Seats and fairs a rotor boom under the rear of a drone's left wing. Heights are from the boom's axis, stations are mm aft of the nose.

- Boom: 31.75 mm tube, running fore and aft.
- Wing: underside 18 to 19 mm up between stations 620 and 706; trailing edge at station 809, 21 mm up. The skins are thin sheet.
- Two M4 bolts at station 706, 21.5 mm either side of the axis, pull the boom up against a hard point in the wing. They do so through a cap under the boom, whose ears end 0.5 mm below the axis.
- A plug holder, 19.6 x 49.6 mm, stands on the boom at station 653 and reaches into the wing.
- Free length: stations 565 to 840. Propeller blades sweep 50 mm up, aft of station 800.
- Load: about 300 N up or down at the bolts.
- Outdoors, white.
- 200 a year.

Between a round tube and a curved wing only about 3 mm is left over the tube at the bolts' station. The piece that fills it must fit both, so I sinter it in PA12 and paint it.

It is open below, so the boom can be bolted up from underneath. At station 706 a pad 53 mm wide and 16 mm long surrounds both 4.5 mm holes and takes the squeeze between boom and hard point. Elsewhere the sides are about 1.5 mm thick, since they only guide air.

A 20 x 50 mm slot lets the plug holder through with 0.2 mm all round.

The fairing runs from station 620 to 826, past the trailing edge, and wraps over it. On top it is at most 36.5 mm above the axis, clear of the blades. There its lip ends at station 761 in an oval land about 1 mm thick, because a feather edge wouldn't print.

CAD program (build123d, mm):

```python
"""Left rear saddle. z counts from the floor: the boom's axis lies at x = 0, z = 270. y is minus the station."""

import math
from bisect import bisect
from functools import cache
from build123d import *

SKIN = 0.8  # wing, tail and control surface skins
GLUE = 0.1  # bond line
M4_CLEAR = 4.5
JOINER_AT, WING_Z, INCIDENCE = 600, 300, 2.5
ROOT_X, TIP_X = 105, 1583
ROOT_LE, ROOT_CHORD, TIP_LE, TIP_CHORD = 464, 379, 544, 182
THICKNESS, CAMBER = 0.13, 0.03  # NACA 3413
BOOM_X, BOOM_Z = 528, 270
BOOM_CLAMPS, BOOM_BOLT, BOOM_CAP, BOOM_INSERT_Z = (530, 706), 21.5, (16, 3, 6), 301  # stations; a cap's length, wall and ears
SADDLE_JOINT = (653, 296)
BOOM_SLOT = (20, 50)
CENTRE_TUBE_D = 31.75
SADDLE_R = 17.4
REAR_SADDLE = [(620, 300), (700, 302), (745, 305), (768, 306.5), (792, 305), (808, 302), (818, 296), (826, 287.6)]
SADDLE_LIPS, LIP_OVAL, LIP_TRIM = (497, 761), (20, 50), (10, 4)
CLAMP_GAP = 0.5


def between(keys, rows, key):
    """The row at that key, on smooth curves that pass through the rows and never overshoot them."""
    k = min(max(bisect(keys, key) - 1, 0), len(keys) - 2)
    h = keys[k + 1] - keys[k]
    t, row = (key - keys[k]) / h, []
    for column in zip(*rows):
        rates = [(b - a) / (q - p) for a, b, p, q in zip(column, column[1:], keys, keys[1:])]
        slopes = [rates[0], *(2 * p * q / (p + q) if p * q > 0 else 0 for p, q in zip(rates, rates[1:])), rates[-1]]
        row.append((1 + 2 * t) * (1 - t) ** 2 * column[k] + t * (1 - t) ** 2 * h * slopes[k] + t * t * (3 - 2 * t) * column[k + 1] + t * t * (t - 1) * h * slopes[k + 1])
    return row


def table(rows, key):
    return between([r[0] for r in rows], [r[1:] for r in rows], key)


def steps(start, end, count):
    return [start + (end - start) * k / count for k in range(count + 1)]


def spline(points, tangents=None):
    return Edge.make_spline(points, tangents, parameters=list(range(len(points))), scale=False)


def closed(edge):
    return Wire([edge, Edge.make_line(edge @ 1, edge @ 0)])


def peg(place, diameter, start, end):
    """A cylinder along the z of a place."""
    return Solid.make_cylinder(diameter / 2, end - start, Plane(place).offset(start))


def aimed(origin, way, x_way=None):
    return Plane(origin, x_dir=x_way, z_dir=way).location


def oval_point(row, angle, lean):
    width, belly, crown, widest, above, below = row
    c, s = math.cos(math.radians(angle)), math.sin(math.radians(angle))
    power, height = (above, crown - widest) if s > 0 else (below, widest - belly)
    r = (abs(c) ** power + abs(s) ** power) ** (-1 / power)
    return width * r * c, widest + (height - lean * abs(width * r * c)) * r * s


def oval_flank(station, row, lean, side=1):
    points = [Vector(side * x, -station, z) for x, z in (oval_point(row, angle, lean) for angle in steps(-90, 90, 16))]
    return spline(points, [Vector(side, 0, lean) * abs(points[1].X), Vector(-side, 0, lean) * abs(points[-2].X)])


def oval(station, row, lean=0):
    return Wire([oval_flank(station, row, lean, side) for side in (1, -1)])


def foil(fraction, side, thickness, camber):
    """Height of a NACA four-digit section over its chord."""
    f = fraction
    half = 5 * thickness * (0.2969 * math.sqrt(f) - 0.126 * f - 0.3516 * f ** 2 + 0.2843 * f ** 3 - 0.1036 * f ** 4)
    return camber * (1 - ((f - 0.4) / (0.4 if f < 0.4 else 0.6)) ** 2) + side * half


def foil_point(section, fraction, side, grow=0):
    """(y, z) on the section (leading edge, chord, thickness, camber), so far outside it."""
    edge, chord, *shape = section
    a, b = max(fraction - 1e-4, 0), fraction + 1e-4
    way = Vector(side * (foil(b, side, *shape) - foil(a, side, *shape)), side * (b - a)).normalized() if fraction else Vector(1, 0)
    return edge - fraction * chord + way.X * grow, foil(fraction, side, *shape) * chord + side * 0.1 * fraction + way.Y * grow


def foil_height(section, y, side, grow=0):
    return foil_point(section, (section[0] - y) / section[1], side, grow)[1]


def foil_points(section, grow=0, last=1, tail=0):
    """From the trailing edge over the top and back underneath; last cuts it short, and tail draws it out."""
    fractions = [last * (1 - math.cos(math.radians(angle))) for angle in steps(0, 90, 16)]
    return [(y - tail * (f == fractions[-1]), z) for side, run in ((1, fractions[::-1]), (-1, fractions[1:])) for f in run for y, z in [foil_point(section, f, side, grow)]]


def foil_wire(x, section, grow=0, last=1, tail=0, rise=0):
    return closed(spline([Vector(x, y, z + rise) for y, z in foil_points(section, grow, last, tail)]))


WING = Pos(0, -JOINER_AT, WING_Z) * Rot(INCIDENCE, 0, 0)
LAND = 0.4  # the skins lie on each other so far at the trailing edge


def wing_section(x):
    """The inside of the wing's skin."""
    t = (x - ROOT_X) / (TIP_X - ROOT_X)
    return JOINER_AT - ROOT_LE - t * (TIP_LE - ROOT_LE) - SKIN, ROOT_CHORD + t * (TIP_CHORD - ROOT_CHORD) - SKIN - LAND, THICKNESS, CAMBER


def wing_body(grow, start, end, last=1):
    return Solid.make_loft([foil_wire(x, wing_section(x), grow, last, LAND * (grow > 0)) for x in (start, end)], ruled=True)


def on_wing(x, y, side, grow):
    """A place on a wing's skin, in the wing's coordinates, with x along the span and z upward."""
    low, z, high = (foil_height(wing_section(x), y + d, side, grow) for d in (-1, 0, 1))
    return aimed((x, y, z), (0, low - high, 2), (1, 0, 0))


def boom_slot(z):
    """The way for the boom's plug and its socket, through the saddle and the wing's skin."""
    with BuildSketch(Plane.XY.offset(z)) as slot:
        with Locations((BOOM_X, -SADDLE_JOINT[0])):
            RectangleRounded(*BOOM_SLOT, 4)
    return slot.sketch


def along_boom(diameter, start, end):
    return peg(aimed((0, 0, BOOM_Z), (0, -1, 0)), diameter, start, end)


def lip_trim(station, turn):
    """What lies beyond the oval end of a saddle's lip, square to the wing's skin; y points to the lip's root."""
    reach, depth = LIP_TRIM
    with BuildPart() as trim:
        with BuildSketch(Plane(Pos(-BOOM_X, 0, 0) * WING * on_wing(BOOM_X, JOINER_AT - station, 1, SKIN) * Rot(0, 0, turn))):
            Rectangle(2 * SADDLE_R, 2 * reach)
            Ellipse(*LIP_OVAL, align=(Align.CENTER, Align.MIN), mode=Mode.SUBTRACT)
        extrude(amount=depth, both=True)
    return trim.part


def saddle(rows, clamp, trim):
    """Open below: two bolts draw a cap, the boom and the saddle up against the wing's hard point."""
    sections = [oval(s, (SADDLE_R, BOOM_Z - SADDLE_R, top, BOOM_Z, min(3, 2 + (top - BOOM_Z - SADDLE_R) / 15), 2))
                for s in steps(rows[0][0], rows[-1][0], 14) for top in table(rows, s)]
    with BuildPart() as fairing:
        add(Solid.make_loft(sections))
        with BuildSketch(Plane.XY.offset(BOOM_Z)):
            with Locations((0, -clamp)):
                RectangleRounded(2 * BOOM_BOLT + 10, BOOM_CAP[0], 5)
        extrude(amount=BOOM_INSERT_Z - BOOM_Z)
        split(bisect_by=Plane.XY.offset(BOOM_Z + CLAMP_GAP))
        add(Pos(-BOOM_X, 0, 0) * WING * wing_body(SKIN + GLUE, BOOM_X - 30, BOOM_X + 30), mode=Mode.SUBTRACT)
        add(trim, mode=Mode.SUBTRACT)
        add([along_boom(CENTRE_TUBE_D, 0, 1000), *(peg(Pos(side * BOOM_BOLT, -clamp, BOOM_Z), M4_CLEAR, 0, 40) for side in (1, -1))], mode=Mode.SUBTRACT)
        if rows is REAR_SADDLE:
            extrude(Pos(-BOOM_X, 0, 0) * boom_slot(BOOM_Z), 40, mode=Mode.SUBTRACT)
    return fairing.part


@cache
def make_right_rear_saddle():
    return saddle(REAR_SADDLE, BOOM_CLAMPS[1], lip_trim(SADDLE_LIPS[1], 180))


part = make_right_rear_saddle()

result = mirror(part, Plane.YZ)
```
